Each leg drive of a stepping table hangs between an outer carriage plate and an inner one, 80 mm apart; this is the inner one. From the hip axis, with x toward the head and z toward the patient, it holds:

- a hip shaft journal, 18.98 mm across, at 0, 0;
- a swivelling motor unit's bush, 12 mm outside and 8 mm long behind its flange, at 51, -121;
- an M8 x 1 sensor at -38, 0.

It joins a cross tube's underside at z 20, from x 30 to 70, and a second tube's face at x 245, from z -23 to 7. The outer plate has the same two bearing bores. The bush takes 810 N with the brake holding; the second tube can bring 3 kN and 590 N·m of twist. On one side of the table, earth straps meet at an M4 screw at 115, -5. A cover limits it to 230 mm below the axis, and rests on the face away from the drive at -10, -65, at 74, -45 and at 160, -155. 400 are needed a year.

Three seats and two tubes in one plane call for a flat plate, laser-cut from S355 and welded to both tubes. It is 8 mm thick, the length of the bush behind its flange. Pressure on the bush seat is then only 810 / (12 × 8) = 8 MPa.

The top edge follows the first tube's underside and leaves 10.5 mm of metal over the 19 mm hip bore. The motor's seat sits in a lobe of 26 mm radius, with 20 mm of metal round the hole. The rear end butts the second tube over its full 30 mm. The whole twist would overload it (590,000 / 1,200 = 490 MPa), so the outer plate must share it; to be tested. Even half of it makes 245 MPa, over the 235 at which S235 yields, so the plate is of S355, which yields at 355.

Shaft and bush must line up across 80 mm, which welding would spoil. So both bores are reamed after welding, through the outer plate's equal bores. The sensor's thread and an M4 earth thread are cut while the plate is loose.

The model, in build123d:

```python
"""Cheek, of S355 steel; the hip axis lies at x 600, z 50. Reamed and tapped holes are drawn at full size."""

import math
from build123d import *

SQUARE_TUBE = (40, 40, 3)
FLAT_TUBE = (40, 30, 3)
PLATE_T = 8
HIP, TRUNNION, HOME = (600, 50), (651, -71), (562, 50)
PUSH_TUBE, TAIL_TUBE = (650, 90), (865, 42)
DRIVE_COVER_SCREWS = [(590, -15), (760, -105), (674, 5)]
SPACER_D = 19
CHEEK_EARTH = (715, 45)
HIGH = (Align.CENTER, Align.CENTER, Align.MAX)


def toward(side):
    return Rot(-90 * side, 0, 0)


def taut(circles, grow=0, closed=True):
    """Lines and arcs drawn taut round circles (x, y, r), which lie to the left, or to the right if r is negative."""
    pairs = list(zip(circles, circles[1:] + circles[:closed]))
    normals = [math.atan2(b[1] - a[1], b[0] - a[0]) - math.acos((a[2] - b[2]) / math.dist(a[:2], b[:2])) for a, b in pairs]
    point = lambda c, angle: Vector(c[0] + (c[2] + grow) * math.cos(angle), c[1] + (c[2] + grow) * math.sin(angle))
    edges = []
    for k, (a, b) in enumerate(pairs):
        edges.append(Edge.make_line(point(a, normals[k]), point(b, normals[k])))
        if (closed or k + 1 < len(pairs)) and (b[2] or grow):
            turn = (normals[(k + 1) % len(pairs)] - normals[k]) % math.tau - math.tau * (b[2] < 0)
            edges.append(Edge.make_three_point_arc(*(point(b, normals[k] + turn * part) for part in (0, 0.5, 1))))
    return edges


def outline(circles, plane=Plane.XZ, grow=0):
    """A face inside circles listed anticlockwise."""
    return plane * Face(Wire(taut(circles, grow)))


def holes(d, depth, way, *spots):
    """Holes that start at the spots, on a face that looks the given way."""
    with Locations(*(Pos(*spot) * way for spot in spots)):
        Cylinder(d / 2, depth, align=HIGH, mode=Mode.SUBTRACT)


def cross_holes(d, length, *points):
    """Holes along y through points of the side view."""
    holes(d, length, toward(1), *((p[0], length / 2, p[1]) for p in points))


CHEEK_BOTTOM = [(595, -15, 25), (*TRUNNION, 26), (*DRIVE_COVER_SCREWS[1], 18), (812, -5, -30)]
CHEEK_WINDOW = [(700, 15, 14), (700, -55, 14), (742, -65, 14), (748, 15, 14)]

under, front = PUSH_TUBE[1] - SQUARE_TUBE[1] / 2, TAIL_TUBE[0] - FLAT_TUBE[0] / 2
shape = [(HOME[0] + 5, HOME[1], under - HOME[1]), *CHEEK_BOTTOM, (front, TAIL_TUBE[1] - FLAT_TUBE[1] / 2, 0), (front, TAIL_TUBE[1] + FLAT_TUBE[1] / 2, 0), (760, under, 0)]
with BuildPart() as cheek:
    extrude(outline(shape), PLATE_T / 2, both=True)
    extrude(outline(CHEEK_WINDOW), PLATE_T / 2, both=True, mode=Mode.SUBTRACT)
    cross_holes(SPACER_D, PLATE_T, HIP)
    cross_holes(12, PLATE_T, TRUNNION)
    cross_holes(8, PLATE_T, HOME)
    cross_holes(4, PLATE_T, CHEEK_EARTH)

result = cheek.part
```
